- Purpose: hang a spinning spray nozzle below the motor pod of a crop-spraying drone and lead its wires down.
- Datum: centre of the pod's flat underside, z down; mm.
- Pod: four 2.9 mm tapping screws come down through its floor on a 60 circle, at 45° to the axes. Wires leave through a 24 mm hole in the middle.
- Nozzle: its flat top, 42 across inside a rounded edge, sits at z = 139. Two M3 screws go down into it, 11 either side of the centre along y, with the wires between them.
- A feed hose runs down outside, on the +x side.
- Rainwater runs in from the pod and must not collect. The +x side hangs lowest.
- The nozzle weighs about 0.35 kg, centred near z = 170. Allow for three times its weight sideways, and for brushing the crop.
- Pesticide and fertiliser all over. 2,000 a year.

Three times the nozzle's weight is 10 N at 170 mm, under 2 N·m at the pod. Any closed tube carries that, so moulding and knocks from the crop set the wall: 2.5 mm of PA6-GF30.

The shape is a hollow trumpet. At the pod it is 70 mm across, wide enough to enclose the screw circle, and it narrows quickly to 42 mm and then slowly to 37 mm at the foot. That keeps it slim in the rotor's downwash. The slow taper, about 1.6° a side, is also the draft, so the part draws off a single core along its length.

Four 6.2 mm bosses run down inside the wall and merge with it where it narrows. Their 2.4 mm holes take the tapping screws directly.

The closed foot has two 3.4 mm screw holes and a 9 mm hole for the wires. A notch 6 mm wide on the low side, behind the hose, lets the water out. It doesn't drain the 9 mm hole, which runs on through the nozzle's top: left open, the two would hold water that follows the wires down, 5 mm deep. So once the nozzle is screwed on, and before the stalk goes on the pod, both are filled round the wires with neutral-cure silicone sealant, flush with the floor. It goes in through the open top with a long tip, and has to be cut out to change the nozzle.

CAD program (OpenSCAD, mm):

```openscad
// Nozzle stalk. Here z points up, and the pod's underside lies at z = -29.

$fn = 96;
eps = 0.01;

BOTH = [-1, 1];
CLEAR_M3 = 3.4;
POD_FLOOR = -29;
STALK_WALL = 2.5;
STALK_END = -168;
STALK_BOLT_R = 30;
STALK = [[35, POD_FLOOR], [33, POD_FLOOR - 14], [21, POD_FLOOR - 52], [18.5, STALK_END]];
STALK_DRAIN = [16, 0, 10, 6];  // a notch in the foot, on its low side behind the hose, drains arm, pod and stalk
SPRAY_BOLT_Y = 11;
SPRAY_HOLES = [[-SPRAY_BOLT_Y, CLEAR_M3], [0, 9], [SPRAY_BOLT_Y, CLEAR_M3]];  // the middle one is filled round the wires with silicone sealant, flush with the floor
STALK_BOLTS = [for (a = BOTH, b = BOTH) [a, b] * STALK_BOLT_R * sqrt(0.5)];

// Points of an arc that rounds the corner p between its neighbours a and b.
function rounded(a, p, b, radius, steps = 12) =
    let (
        u = (a - p) / norm(a - p),
        v = (b - p) / norm(b - p),
        half = acos(u * v) / 2,
        centre = p + (u + v) / norm(u + v) * radius / sin(half),
        start = p + u * radius / tan(half) - centre,
        from = atan2(start[1], start[0]),
        sweep = sign(cross(v, u)) * (180 - 2 * half)
    )
    [for (i = [0 : steps])
        let (t = from + sweep * i / steps)
        centre + radius * [cos(t), sin(t)]];

// A cylinder from the origin downwards; with draft it narrows as it goes.
module peg(d, length, draft = 0) {
    translate([0, 0, -length])
        cylinder(h = length, r1 = d / 2 - length * tan(draft), r2 = d / 2);
}

// A rounded rectangle raised from z = 0, narrowing by the draft.
module drafted_oblong(x, y, length, width, radius, height, draft) {
    hull()
        for (a = BOTH, b = BOTH)
            translate([x + a * (length / 2 - radius), y + b * (width / 2 - radius), 0])
                cylinder(h = height, r1 = radius, r2 = radius - height * tan(draft));
}

module stalk_body(inset = 0) {
    top = STALK[0] + [-inset, inset];
    upper = STALK[1] - [inset, 0];
    lower = STALK[2] - [inset, 0];
    end = STALK[3] + [-inset, inset];
    rotate_extrude($fn = 192)
        polygon(concat(
            [[0, top[1]], top],
            rounded(top, upper, lower, 30),
            rounded(upper, lower, end, 30),
            [end, [0, end[1]]]
        ));
}

module stalk() {
    difference() {
        union() {
            difference() {
                stalk_body();
                stalk_body(STALK_WALL);
            }
            intersection() {
                for (p = STALK_BOLTS)
                    translate([p[0], p[1], POD_FLOOR])
                        peg(6.2, 50, -0.5);
                stalk_body(STALK_WALL / 2);
            }
        }
        for (p = STALK_BOLTS)
            translate([p[0], p[1], POD_FLOOR + eps])
                peg(2.4, 15 + eps, 0.5);
        for (hole = SPRAY_HOLES)
            translate([0, hole[0], STALK_END - eps])
                cylinder(h = STALK_WALL + 2 * eps, d = hole[1]);
        translate([0, 0, STALK_END - eps])
            drafted_oblong(STALK_DRAIN[0], STALK_DRAIN[1], STALK_DRAIN[2], STALK_DRAIN[3],
                           1.5, STALK_WALL + 2 * eps, 3);
    }
}

stalk();
```
